Background: a screwed plastic lid covers the electronics of a spraying drone. Between the lid and the hull's flat rim we need a seal that keeps out jets of water (IP65) and can be squeezed again after each service.

Requirements, measured from the hull's centre:
- The rim's outer edge is an octagon: sides 137.9 mm, nose 158.9, tail 169.9, corner faces 158.9.
- The lid comes to rest on posts, 2.4 mm above the rim.
- Those posts are 6.4 mm across, at (±49, ±148) and (±125, ±60). The seal must pass outside them.
- It must also pass outside four open screw wells, 7.4 mm across, at (±22, ±148).
- The lid is a 1.6 mm sheet, so the seal must not bow it between screws.
- 300 a year.

A soft closed-cell foam suits a thin lid: it closes the gap at low pressure and doesn't soak up water. I cut it as one ring with a steel-rule die, so there is no joint to leak.

The gap is 2.4 mm. Foam 3.5 mm thick is squeezed by 1.1 mm, or 31%, which leaves something in hand for an uneven lid.

The ring is 4 mm wide and its outer edge lies 1.5 mm inside the rim's. At the sides its inner edge is 132.4 mm from the centre, about 4 mm outside the flank posts. At the nose it is at 153.4 mm, and the screw wells end at 151.7 mm, so water in the joint can't reach them. The outer corners have a 9 mm radius.

The part in CadQuery (millimetres):

```python
"""Canopy seal. Closed-cell foam, drawn at its free height."""

from math import radians, sqrt, tan
import cadquery as cq

ARM_Z = 527  # arm axes above the floor
SHELL_PLAN = (140, 161, 172, 161)  # half width, nose, tail, across the corners, at the arms' height
SHELL_TO = 567
SHELL_DRAFT = 3
SHELL_FILLET = 9
SEAL_INSET = 1.5
SEAL_W = 4
SEAL_T = 3.5


def octagon(plan, inset=0, radius=SHELL_FILLET):
    """The body's eight-sided plan, drawn in by inset."""
    side, nose, tail, corner = (size - inset for size in plan)
    reach = corner * sqrt(2)
    half = [(reach - nose, -nose), (side, side - reach), (side, reach - side), (reach - tail, tail)]
    points = half + [(-x, y) for x, y in half[::-1]]
    return cq.Sketch().polygon(points + points[:1]).vertices().fillet(radius).reset()


def shell_inset(z):
    return abs(z - ARM_Z) * tan(radians(SHELL_DRAFT))


inset = shell_inset(SHELL_TO) + SEAL_INSET
opening = (
    cq.Workplane("XY")
    .placeSketch(octagon(SHELL_PLAN, inset + SEAL_W, radius=SHELL_FILLET - SEAL_W))
    .extrude(SEAL_T)
)
seal = cq.Workplane("XY").placeSketch(octagon(SHELL_PLAN, inset)).extrude(SEAL_T).cut(opening)

result = seal
```
